- Drives the table gear of a welding positioner, in both directions, at up to 4.6 rpm. 150 a year.
- Table gear: 96 spur teeth, module 6, 20° pressure angle, 50 mm wide, hardened. Its axis is 363 mm away. Its teeth are cut 0.2 mm thin, toward 0.4 mm of backlash in the pair.
- Shaft: a 50 mm seat, 0.07 mm oversize, with two keys 14 mm wide on opposite sides. A collar stops the pinion 5 mm below the gear's lower face; a 64 mm washer holds the other end, 5 mm above the gear's upper face.
- A guard surrounds the pinion at 93 mm from its axis.
- Load: 6,150 N m at the table at the drive's peak. That is 6,150 / 0.288 = 21.4 kN at the teeth and, with losses, 1.7 kN m in the bore.
- Open mesh, greased monthly, with grinding dust about.

The centres settle the tooth count: 2 x 363 / 6 - 96 = 25. They are exactly the standard distance, so the teeth need no profile shift. Each is cut 0.2 mm thin, which supplies the other half of the backlash.

At the peak, root stress is roughly 21,400 / (50 x 6 x 0.34) = 210 MPa. 42CrMo4 carries that. The blank is turned and broached, the teeth are hobbed, and nitriding then gives them a hard surface for a dusty mesh.

At 60 mm the pinion is 10 mm wider than the gear. The full 50 mm stays in mesh even if the two sit a few millimetres out of line along their axes.

The table reverses often, and keys alone would work loose. The 50 mm bore is shrunk on and grips with an estimated 1.8 kN m, above the 1.7 needed. The two keys back it up. Between keyway and tooth root, 38 mm of steel remain.

The part in FreeCAD (millimetres):

```python
"""Rotation pinion."""

import FreeCAD as App
import Part
from FreeCAD import Vector
from math import acos, atan2, cos, degrees, hypot, pi, radians, sin, tan

MODULE, PRESSURE_ANGLE, BACKLASH, HOB_TIP_R = 6, 20, 0.2, 1.2
TURN_TEETH = 25
PINION_W = 60
KEY_W = 14
KEY_HUB = 3.8
KEY_R = 0.5
PINION_BORE, KEY_ANGLES = 50, (0, 180)  # shrunk on at 200 C, a pinion grips with 1.8 kN m at least; two keys back that up
UP = Vector(0, 0, 1)


def polar(r, angle):
    return Vector(r * cos(radians(angle)), r * sin(radians(angle)), 0)


def gear_outline(teeth, shift=0):
    """Involute spur teeth, one of them on +x."""
    pitch_r, pressure = MODULE * teeth / 2, radians(PRESSURE_ANGLE)
    base_r, root_r, tip_r = pitch_r * cos(pressure), pitch_r - (1.25 - shift) * MODULE, pitch_r + (1 + shift) * MODULE
    half_tooth, depth = (pi * MODULE / 2 - BACKLASH) / 2 + shift * MODULE * tan(pressure), pitch_r - root_r - HOB_TIP_R
    corner = half_tooth + depth * tan(pressure) + HOB_TIP_R / cos(pressure)
    root = []  # (radius, half angle) of the fillet that the hob's tip sweeps
    for swing in ((pi / 2 - pressure) * f for f in (0, 0.4, 0.65, 0.8, 0.92, 1)):
        across, out = depth * tan(swing) + HOB_TIP_R * sin(swing), pitch_r - depth - HOB_TIP_R * cos(swing)
        root.append((hypot(across, out), degrees((corner + depth * tan(swing)) / pitch_r - atan2(across, out))))
    radii = [root[-1][0] + (tip_r - root[-1][0]) * f for f in (0.15, 0.4, 0.7, 1)]
    at_base = half_tooth / pitch_r + tan(pressure) - pressure
    flank = [root[-1], *[(r, degrees(at_base - tan(acos(base_r / r)) + acos(base_r / r))) for r in radii]]
    foot, tip, step = root[0][1], flank[-1][1], 360 / teeth
    tooth = []
    for curve in (root, flank):
        for side in (-1, 1):
            spline = Part.BSplineCurve()
            spline.interpolate([polar(r, side * half) for r, half in curve])
            tooth.append(spline.toShape())
    tooth.append(Part.Arc(polar(tip_r, -tip), polar(tip_r, 0), polar(tip_r, tip)).toShape())
    tooth.append(Part.Arc(polar(root_r, foot), polar(root_r, step / 2), polar(root_r, step - foot)).toShape())
    edges = [edge.rotated(Vector(), UP, k * step) for k in range(teeth) for edge in tooth]
    return Part.Face(Part.Wire(Part.sortEdges(edges)[0]))


def keyway(hub, bore, start, end, angles=(0,)):
    """Bore and keyways of a hub."""
    hub = hub.cut(Part.makeCylinder(bore / 2, end - start, Vector(0, 0, start)))
    slot = Part.makeBox(bore / 2 + KEY_HUB, KEY_W, end - start, Vector(0, -KEY_W / 2, start))
    slot = slot.makeFillet(KEY_R, [e for e in slot.Edges if e.BoundBox.ZLength > 1])
    for angle in angles:
        hub = hub.cut(slot.rotated(Vector(), UP, angle))
    return hub


teeth = TURN_TEETH
shift = 0

gear = gear_outline(teeth, shift).extrude(UP * PINION_W)
gear = keyway(gear, PINION_BORE, 0, PINION_W, KEY_ANGLES)  # keyed hub 50

result = gear
Part.show(result)
```
